Four air muscles run down the front of the exoskeleton's elbow. Design the plate that covers their upper ends and carries a guide over which they bend. One per arm, 20 a year.

Heights are from the elbow axis, widths from the centre line. The muscles lie at 18.5 and 45 mm to each side and swell to 26 mm diameter. Their upper anchor ends at a height of 123.5 mm. The plate stands on two spacers of 10 mm diameter on the centre line, at heights of 66 and 96 mm, each with an M6 bolt and a large washer. The guide is a steel tube, 12 mm in diameter and 110 mm long. It lies crosswise behind the plate at a height of 54.5 mm and must become one piece with it. As the elbow bends, the muscles push the guide forward with up to 0.5 kN, spread over its length. Visitors' hands come near; it is used indoors and should resist scratches.

The guide must be part of the plate, so I choose S235, which welds easily to a steel tube. The finished pair is zinc-plated, which suits a part that gets handled.

Both bolts sit on the centre line, so each half of the plate is a cantilever. Half the push, 250 N, acts about 32 mm out: 8 N m. The 2 mm sheet is 71 mm high, but the two holes on that line leave 57.8 mm. It takes this with 208 N/mm² even without the tube's help, and S235 yields at 235.

The plate is 132 mm wide. The swollen outer muscles reach 58 mm from the centre, so it covers them with 8 mm to spare. It runs from 52 mm, just below the guide's axis, up to 123 mm, level with the end of the anchor.

Laser cutting gives the outline and the two 6.6 mm holes. There is no bend, and the corners have a 2 mm radius.

The part in OpenSCAD (millimetres):

```openscad
// Elbow cover.

$fn = 96;

SHEET = 2;  // muscle covers
CLEAR_6 = 6.6;
CUFF_Z = [66, 96];
ELBOW_COVER = [132, 52, 123];  // width, lower and upper edge

eps = 0.1;

module box_outline(x0, x1, y0, y1, r = 0) {
    offset(r) offset(delta = -r)
        translate([x0, y0]) square([x1 - x0, y1 - y0]);
}

module drill(d, spots, depth = 5) {
    for (p = spots)
        translate([p[0], p[1], -eps]) cylinder(d = d, h = depth + 2 * eps);
}

width = ELBOW_COVER[0];
low = ELBOW_COVER[1];
top = ELBOW_COVER[2];

rotate([90, 0, 0])
    difference() {
        linear_extrude(SHEET)
            box_outline(-width / 2, width / 2, low, top, 2);
        drill(CLEAR_6, [for (z = CUFF_Z) [0, z]], SHEET);
    }
```
